- Carries a servo motor's rotor and drives a coupling or belt pulley at up to 2,500 rpm.
- z = 0 is the motor's mounting face, plus toward the output.
- Output: 22 h6, key 6 x 6 x 45 to DIN 6885, at least 50 usable.
- Shaft seal for 25 diameter, lips between z = -4.3 and 2.7.
- Front bearing: bore 25, z = -24 to -9, fixed both ways. Rear bearing: bore 20, z = -193 to -179.
- Rotor core: bore 36, z = -113 to -50, with a 5 mm ring at each end, all pressed on.
- Encoder: 1:10 taper, 9 at its mouth at z = -209, 12 long, drawn on by an M4 screw.
- Loads: 500 N radial at z = 35, 200 N toward the motor, 18 N m peak.
- 6,000 a year.

Everything presses on from one end or the other, so the diameters step down both ways from a 40 mm collar at z = -45. Core and rings come on from the rear up to that collar, onto a 36.05 mm seat. The front bearing comes from the output end against a 30 mm shoulder, and a circlip groove at z = -9 holds it the other way.

The groove is the weak section: 500 N × 44 mm on 23.9 mm gives 16 MPa of bending, which reverses at every turn, and the 18 N m peak adds 6.7 MPa of shear. The groove's sharp corners raise these about 5 and 3 times, to 82 and 20 MPa, or 89 MPa together. C45 endures some 200 MPa, about twice that, and it can be hardened locally where the seal runs. The shaft is turned from bar between centres, and journals and taper are ground together so that the encoder runs true.

The journals are 25.01 and 20.01 mm, for a light press. The 22 mm end reaches z = 64 and gives 57 mm for the hub. It has an M6 thread, and the rear end an M4.

The part in CadQuery (millimetres):

```python
"""Shaft. z = 0 lies in the mounting face."""

import math
import cadquery as cq

LEAD_IN = 0.5
PITCH = {3: 0.5, 4: 0.7, 5: 0.8, 6: 1}
DRILL_POINT = 140
SPIGOT_H = 5
FRONT_BEARING = (25, 33.6, 52, 15)  # 6205-2RS: bore, inner ring, outside, width
REAR_BEARING = (20, 28.6, 47, 14)  # 6204-2RS
FRONT_BEARING_AT = -24  # each by its rear face
REAR_BEARING_AT = -193
CLIP_GROOVE_D = 23.9
CLIP_GROOVE_W = 1.3
SHEET_T, SHEETS = 0.5, 126
STACK_L = SHEET_T * SHEETS
STACK_AT = -113  # the rotor core's rear end
RING_T = 5
SHAFT_D, SHAFT_END_AT, SHAFT_CHAMFER = 22, 64, 1
KEY_W, KEY_L, KEY_AT, KEYWAY_DEPTH = 6, 45, 12.5, 3.5
KEYWAY_W, KEYWAY_L = KEY_W - 0.02, KEY_L - 0.02  # P9: the key is tapped in
FRONT_JOURNAL, REAR_JOURNAL = 25.01, 20.01  # k5
FRONT_SHOULDER, REAR_SHOULDER = 30, 26
COLLAR_D, COLLAR_L = 40, 4
CORE_SEAT_D = 36.05  # knurled under the core and both balance rings
TAIL_D = 16
TAPER_D, TAPER_L, TAPER_AT, TAPER = 9, 12, -209, 0.1  # the encoder's 1:10 seat, ground with the journals
TAIL_AT = TAPER_AT + 2.5
END_THREAD, END_DRILL = 14, 18  # M6
TAIL_THREAD, TAIL_DRILL = 9, 11.5  # M4
CENTRE_D = {6: 8, 4: 5.4}  # the mouths of the two 60 degree centres


def tan(degrees):
    return math.tan(math.radians(degrees))


FRONT_SEAT_FLOOR = FRONT_BEARING_AT + FRONT_BEARING[3]


def turned(points):
    """A solid of revolution about z, from its half section in (radius, z)."""
    return cq.Workplane("XZ").polyline(points).close().revolve(360, (0, 0), (0, 1))


def tapped_hole(d, thread, drill):
    """A blind hole down from z = 0: the centre, the thread at its major diameter, then the tap's drill and its point."""
    core = (d - PITCH[d]) / 2
    mouth = CENTRE_D[d] / 2
    return turned([
        (0, 0), (mouth, 0), (d / 2, -(mouth - d / 2) / tan(30)), (d / 2, -thread),
        (core, -thread), (core, -drill), (0, -drill - core / tan(DRILL_POINT / 2))])


def shaft_outline():
    """(radius, z) from the output end to the encoder's end."""
    end, front, rear, core = SHAFT_D / 2, FRONT_JOURNAL / 2, REAR_JOURNAL / 2, CORE_SEAT_D / 2
    collar_at = STACK_AT + STACK_L + RING_T
    core_end, rear_at = STACK_AT - RING_T - 2, REAR_BEARING_AT + REAR_BEARING[3]
    return [
        (end - SHAFT_CHAMFER, SHAFT_END_AT), (end, SHAFT_END_AT - SHAFT_CHAMFER), (end, SPIGOT_H + 2),
        (front - 0.8, SPIGOT_H + 2), (front, SPIGOT_H - 1), (front, FRONT_BEARING_AT),
        (FRONT_SHOULDER / 2, FRONT_BEARING_AT), (FRONT_SHOULDER / 2, collar_at + COLLAR_L),
        (COLLAR_D / 2 - LEAD_IN, collar_at + COLLAR_L), (COLLAR_D / 2, collar_at + COLLAR_L - LEAD_IN), (COLLAR_D / 2, collar_at),
        (core, collar_at), (core, core_end + 1.5), (core - LEAD_IN, core_end),
        (REAR_SHOULDER / 2, core_end), (REAR_SHOULDER / 2, rear_at),
        (rear, rear_at), (rear, REAR_BEARING_AT), (rear - LEAD_IN, REAR_BEARING_AT - 1),
        (TAIL_D / 2, REAR_BEARING_AT - 1), (TAIL_D / 2, TAIL_AT),
        (TAPER_D / 2, TAIL_AT), (TAPER_D / 2, TAPER_AT), ((TAPER_D - TAPER * TAPER_L) / 2, TAPER_AT - TAPER_L)]


outline = shaft_outline()
clip_groove = (
    cq.Workplane("XY", origin=(0, 0, FRONT_SEAT_FLOOR))
    .circle(FRONT_SHOULDER / 2)
    .circle(CLIP_GROOVE_D / 2)
    .extrude(CLIP_GROOVE_W)
)
end_hole = tapped_hole(6, END_THREAD, END_DRILL).translate((0, 0, SHAFT_END_AT))
tail_hole = (
    tapped_hole(4, TAIL_THREAD, TAIL_DRILL)
    .rotate((0, 0, 0), (1, 0, 0), 180)
    .translate((0, 0, TAPER_AT - TAPER_L))
)
keyway = (
    cq.Workplane(cq.Plane(origin=(0, SHAFT_D / 2, KEY_AT + KEY_L / 2), xDir=(0, 0, 1), normal=(0, 1, 0)))
    .slot2D(KEYWAY_L, KEYWAY_W)
    .extrude(-KEYWAY_DEPTH)
)

result = (
    turned([(0, outline[0][1]), *outline, (0, outline[-1][1])])
    .cut(clip_groove)
    .cut(end_hole)
    .cut(tail_hole)
    .cut(keyway)
)
```
